Six cables enter the dry hull of an underwater vehicle through its aluminium end cap. One fitting must serve them all.

- Cables are 5 mm or 4 mm across, each with three cores, and are sealed in with poured resin.
- The cap is 9 mm thick with a 10.2 mm hole. Its outer face has a recess 14 mm across and 1.15 mm deep round the hole, for an O-ring 10 x 1.5.
- A thin M10 x 1 nut, 5 mm high, is tightened inside. The fitting is held from outside by a slotted socket.
- Neighbouring holes are 20.7 mm apart.
- With its cable on, the fitting must pass through a 19.5 mm hole in the frame.
- 0.5 MPa in service, 0.75 MPa in test; fresh and sea water.
- 3,000 a year.

The fitting must be held while its nut turns, so I start from hexagon bar of 16 mm across flats. It is 18.5 mm across corners, which passes the 19.5 mm hole and leaves 2.2 mm to the next fitting. The material is 6061, like the cap, so sea water sets up no couple between them.

The rest is turned. The head's flat underside closes the O-ring's recess and squeezes the 1.5 mm cord to 1.15 mm. The shank is 16 mm long: 9 mm of cap, 5 mm of nut and 2 mm over. Its first 3 mm stay plain.

A 5.5 mm bore takes the cores of either cable. From outside it opens into a cup 8 mm across and 12 mm deep for the resin. At test pressure a 5 mm cable is pushed inward with 0.75 x 19.6 = 15 N. The cup's floor backs the resin against that push. A 12 mm neck above the hexagon gives the cup its depth with a 2 mm wall. The part is anodised.

CAD program (FreeCAD, mm):

```python
"""Penetrator."""

import math
import FreeCAD as App
import Part
from FreeCAD import Vector

PORT_D = 10
PORT_AF, PORT_HEAD, PORT_H, PORT_SHANK, POTTING = 16, 7, 14, 16, (8, 12)
CABLE_HOLE = 5.5


def drill(d, depth):
    return Part.makeCylinder(d / 2, depth, Vector(0, 0, PORT_H - depth))


PORT_CORNER = PORT_AF / math.sqrt(3)
PORT_OUTSIDE = [(PORT_D / 2 - 0.8, -PORT_SHANK), (PORT_D / 2, 0.8 - PORT_SHANK), (PORT_D / 2, 0), (PORT_AF / 2, 0), (PORT_CORNER + 0.2, 0.8),
                (PORT_CORNER + 0.2, PORT_HEAD - 0.8), (PORT_AF / 2, PORT_HEAD), (6, PORT_HEAD), (6, PORT_H - 0.5), (5.5, PORT_H)]

points = [Vector(x, 0, z) for x, z in [(0, -PORT_SHANK), *PORT_OUTSIDE, (0, PORT_H)]]
profile = Part.Face(Part.makePolygon(points + points[:1]))
part = profile.revolve(Vector(0, 0, 0), Vector(0, 0, 1), 360)

corners = [Vector(PORT_CORNER * math.cos(math.radians(60 * i)), PORT_CORNER * math.sin(math.radians(60 * i)), -PORT_SHANK) for i in range(6)]
hexagon = Part.Face(Part.makePolygon(corners + corners[:1]))
part = part.common(hexagon.extrude(Vector(0, 0, 2 * PORT_SHANK))).removeSplitter()

part = part.cut(drill(CABLE_HOLE, PORT_H + PORT_SHANK))
part = part.cut(drill(*POTTING))

result = part.removeSplitter()
Part.show(result)
```
